Design the floor of a benchtop spin coater's cabinet, 200 a year. On four feet it carries 23.5 kg and a 150 N push. Datum: spindle axis, underside; x right, y rear; points x/y in mm, all combinations.

Walls 1.21 thick enclose it, outer faces x ±170, y −322 and 178; sockets fill the front wall at x ±20, the rear at ±72. The right wall unscrews: five M3, y −292 to 148, 9 up.

Feet, M8: ±128/−280,136, in weld nuts on plates 44 across and 3.04 thick, welded on top of the floor. Posts, M6: ±52/±47. Supplies, M3: −75,105/−233,−187; −47.5,7.5/−113. Drive, resistor, rail, drip guard, M4 from above: 41,153/−141; 94.5,129.5/−116.5,−79.5; −150,−74/78; −52,−32/79. Board, M3, 10 up: 87,157/−66,34. Studs, M4: −85/145; −61/12; 157/118; 82/120; 102/100; 154/48.

A 56 mm jar passes at 128/74. Wet joints drip at −21.5/0; 0/33; 77/74; 44.5/85; no pool may form. The drain shaft, x −65 to −19 from y 88 rearward, stays open below.

The weight and the push come to about 380 N, or 190 N a foot if only two bear it. All four stand 42 mm in from the walls, where the folded sheet is stiff. Their stems pass through 9 mm holes into the weld nuts, whose plates spread the load over the sheet. I take 1.52 mm DC01: it spot welds to the fixed walls and is powder coated with them. It is laser cut, its edges are brushed, and then the rim is folded.

The rim stands 17 mm high against the walls' inner faces. The right one holds the five M3 nuts for the removable wall. At the front the rim starts 28 mm from the middle and at the rear 78 mm, which clears the sockets.

What is screwed down from above gets pressed-in nuts or standoffs, in holes of 5.4 mm for M4 and 4.2 mm for M3, or studs in 4 mm holes, so nobody has to hold a nut under the machine. Posts and supplies have plain clearance holes for screws from below.

The jar's hole is 57.5 mm. A 6 mm hole under each wet joint lets drips through to the bench. The drain opening is 47 mm wide, 0.5 mm clear of the shaft on each side.

The model, in build123d:

```python
"""Base pan."""

from math import cos, radians, sin, tan
from build123d import *

CLEAR = {3: 3.4, 4: 4.5, 5: 5.5, 6: 6.6, 8: 9}
CLINCH_HOLE = {3: 4.2, 4: 5.4}
WIDTH = 340
DEPTH = 500
REAR = 178
FRONT = REAR - DEPTH
SHEET, PAN_T, BEND_R, RELIEF = 1.21, 1.52, 1.5, 2
LAP = 16
PAN_RIM = 17
INNER = WIDTH / 2 - SHEET
PAN_FRONT_TAB, PAN_REAR_TAB, LEAK_HOLE_D = (28, 160), (78, 160), 6
DRIP_GUARD_AT = (-42, 88)
DRIP_GUARD_W = 46
DRIP_GUARD_PLAY = 0.5
DRIP_SCREWS = [(-10, -9), (10, -9)]
LOW_SCREW_FIRST, LOW_SCREW_PITCH, LOW_SCREW_COUNT = (FRONT + 30, 9), 110, 5
SIDE_LOW_SCREWS = [(LOW_SCREW_FIRST[0] + LOW_SCREW_PITCH * i, LOW_SCREW_FIRST[1]) for i in range(LOW_SCREW_COUNT)]
FOOT_INSET = 42
FEET = [(x, y) for y in (FRONT + FOOT_INSET, REAR - FOOT_INSET) for x in (FOOT_INSET - WIDTH / 2, WIDTH / 2 - FOOT_INSET)]
EXHAUST_AT = (-44.5, 27)
STANDPIPE_XY = (-EXHAUST_AT[0], 85)
POSTS = [(x, y) for x in (-52, 52) for y in (-47, 47)]
SEAL_BODY_D = 43
SEAL_FLATS = 28
FITTING_L = 19
TRAP_AT = (128, 74)
TRAP_BLOCK = (64, 64, 6)
TRAP_STUDS = [(-26, 26), (26, -26)]
JAR_HOLE = 57.5
MOTOR_SUPPLY_AT = (15, -210)
MOTOR_SUPPLY_SCREWS = [(x, y) for x in (-90, 90) for y in (-23, 23)]
LOGIC_SUPPLY_AT = (-20, -113)
LOGIC_SUPPLY_SCREWS = [(-27.5, 0), (27.5, 0)]
DRIVE_AT = (97, -141)
DRIVE_SCREWS = [(-56, 0), (56, 0)]
RESISTOR_AT = (112, -98)
RESISTOR_SCREWS = [(x, y) for x in (-17.5, 17.5) for y in (-18.5, 18.5)]
BOARD_AT = (122, -16)
BOARD_SCREWS = [(x, y) for x in (-35, 35) for y in (-50, 50)]
RAIL_AT = (-112, 78)
RAIL_SCREWS = [(-38, 0), (38, 0)]
EARTH_AT = (-85, 145)
BOND_STUDS = SPINDLE_BOND_AT, PANEL_BOND_AT, PORTS_BOND_AT = [(-61, 12), (157, 118), (82, 120)]


def around(centre, offsets):
    return [(centre[0] + u, centre[1] + v) for u, v in offsets]


SUPPLY_SCREWS = around(MOTOR_SUPPLY_AT, MOTOR_SUPPLY_SCREWS) + around(LOGIC_SUPPLY_AT, LOGIC_SUPPLY_SCREWS)
PAN_NUTS = around(DRIVE_AT, DRIVE_SCREWS) + around(RAIL_AT, RAIL_SCREWS) + around(DRIP_GUARD_AT, DRIP_SCREWS)
LEAK_HOLES = [(-SEAL_BODY_D / 2, 0), (0, SEAL_FLATS / 2 + FITTING_L), (TRAP_AT[0] - TRAP_BLOCK[0] / 2 - FITTING_L, TRAP_AT[1]),
              STANDPIPE_XY]  # under the wet joints, so that no leak pools round the electrics
TO_RIGHT = Rot(0, 90, 0)
BELOW = (Align.CENTER, Align.CENTER, Align.MAX)


def spots(points, z=0, turn=Location()):
    return [Pos(x, y, z) * turn for x, y in points]


def bore(places, d, depth):
    """Flat-bottomed holes."""
    with Locations(*places):
        Cylinder(d / 2, depth, align=BELOW, mode=Mode.SUBTRACT)


def setback(angle=90, t=SHEET):
    return (BEND_R + t) * tan(radians(angle / 2))


def flange(face, start, end, leg, angle=90, t=SHEET):
    """A bend and its leg, folded away from the sheet's outer face; the sheet lies left of start to end."""
    a, b = face.from_local_coords(start), face.from_local_coords(end)
    along, outer = (b - a).normalized(), BEND_R + t
    with BuildPart() as fold:
        with BuildSketch(Plane(a - face.z_dir * outer, along.cross(face.z_dir), along)):
            Circle(outer)
            Circle(BEND_R, mode=Mode.SUBTRACT)
            Polygon((0, 0), (0, -2 * outer), (2 * outer * sin(radians(angle)), -2 * outer * cos(radians(angle))), align=None, mode=Mode.INTERSECT)
            with Locations(Rot(0, 0, angle) * Pos(0, -outer)):
                Rectangle(leg - setback(angle, t), t, align=(Align.MIN, Align.MIN))
        extrude(amount=(b - a).length)
    return fold.part


back = setback(t=PAN_T)
half, front, rear = INNER - back, FRONT + SHEET + back, REAR - SHEET - back
side_from, side_to = FRONT + LAP + RELIEF, REAR - LAP - RELIEF
underside = Plane((0, 0, 0), (-1, 0, 0), (0, 0, -1))
with BuildPart() as pan:
    with BuildSketch():
        with Locations((0, (front + rear) / 2)):
            Rectangle(2 * half, rear - front)
        for y, (inner, _) in ((front, PAN_FRONT_TAB), (rear, PAN_REAR_TAB)):
            with Locations((0, y)):
                Rectangle(2 * (inner - RELIEF), 2 * back - 0.6)
                with GridLocations(2 * inner - RELIEF, 0, 2, 1):
                    SlotOverall(2 * RELIEF, RELIEF, rotation=90, mode=Mode.SUBTRACT)
        with Locations((DRIP_GUARD_AT[0], DRIP_GUARD_AT[1] - BEND_R)):  # open under the whole drip guard
            RectangleRounded(DRIP_GUARD_W + 2 * DRIP_GUARD_PLAY, REAR, BEND_R, align=(Align.CENTER, Align.MIN), mode=Mode.SUBTRACT)
    extrude(amount=PAN_T)
    edges = [((half, side_from), (half, side_to)), ((-half, side_to), (-half, side_from))]
    for y, way, (inner, outer) in ((front, 1, PAN_FRONT_TAB), (rear, -1, PAN_REAR_TAB)):
        edges += [((way * inner, y), (way * outer, y)), ((-way * outer, y), (-way * inner, y))]
    for start, end in edges:
        add(flange(underside, start, end, PAN_RIM, t=PAN_T))
    for points, d in ((FEET, CLEAR[8]), (POSTS, CLEAR[6]), (SUPPLY_SCREWS, CLEAR[3]), (LEAK_HOLES, LEAK_HOLE_D), ([TRAP_AT], JAR_HOLE),
                      ([EARTH_AT, *BOND_STUDS, *around(TRAP_AT, TRAP_STUDS)], 4),
                      (PAN_NUTS + around(RESISTOR_AT, RESISTOR_SCREWS), CLINCH_HOLE[4]),
                      (around(BOARD_AT, BOARD_SCREWS), CLINCH_HOLE[3])):
        bore(spots(points, PAN_T), d, PAN_T)
    bore([Pos(INNER, y, h) * TO_RIGHT for y, h in SIDE_LOW_SCREWS], CLINCH_HOLE[3], PAN_T)

result = pan.part
```
